A crane lowers the head of a floodlight mast onto the shaft's top flange. Two of these pins must catch it, line up its bolt holes and let it seat one way only.

Take the flange's upper face as zero height, and the shaft's axis as centre.

- The pins stand 40 mm forward of the centre and 168 mm to each side. There the flange, 20 mm thick, has holes of 16 mm.
- The head's plate is also 20 mm thick and comes straight down. Its holes for the pins are 22 mm. It must lie flat on the flange.
- Ten M16 bolts in 18 mm holes then clamp the plates and carry all loads in service.
- A floor lies 100 mm above the flange, and a beam's side 40 mm from the pin's axis.

The pins stay in place, outdoors. Two per mast make 120 a year.

The pin has three lengths, one for each task.

The spigot is 15.8 mm across and 20 mm long. It fills the flange's hole to the underside, so the pin can be welded from below and no bead keeps the two plates apart. Above it a shoulder 2 mm wide rests on the flange and takes a knock from the descending head.

The body is 20 mm across, which leaves 1 mm all round in the 22 mm hole. That is close enough for the M16 bolts to find their holes. It is 25 mm long, so the plate is still guided by the full diameter when it lands.

The nose tapers to 10 mm over the last 20 mm. It enters the hole even when the head hangs almost 6 mm off.

All of this is round, so the pin is turned from S235 bar, which welds well. It is galvanised with the shaft section.

The part in OpenSCAD (millimetres):

```openscad
// Guide pin. Its origin is on its own axis, at the flange's underside, 20 mm below the upper face.

$fn = 96;

TOP_T = 20;
PIN_D = 20;
PIN_L = 65;
PIN_SEAT = 16;
PIN_NOSE = 10;
PIN_LEAD = 20;
SPIGOT_PLAY = 0.2;  // of turned pieces that are welded in

spigot = (PIN_SEAT - SPIGOT_PLAY) / 2;

// Revolves (radius, z) corners about z.
module turned(outline) {
    rotate_extrude()
        polygon(outline);
}

turned([
    [0, 0],
    [spigot - 1, 0],
    [spigot, 1],
    [spigot, TOP_T],
    [PIN_D / 2, TOP_T],
    [PIN_D / 2, PIN_L - PIN_LEAD],
    [PIN_NOSE / 2, PIN_L],
    [0, PIN_L]
]);
```
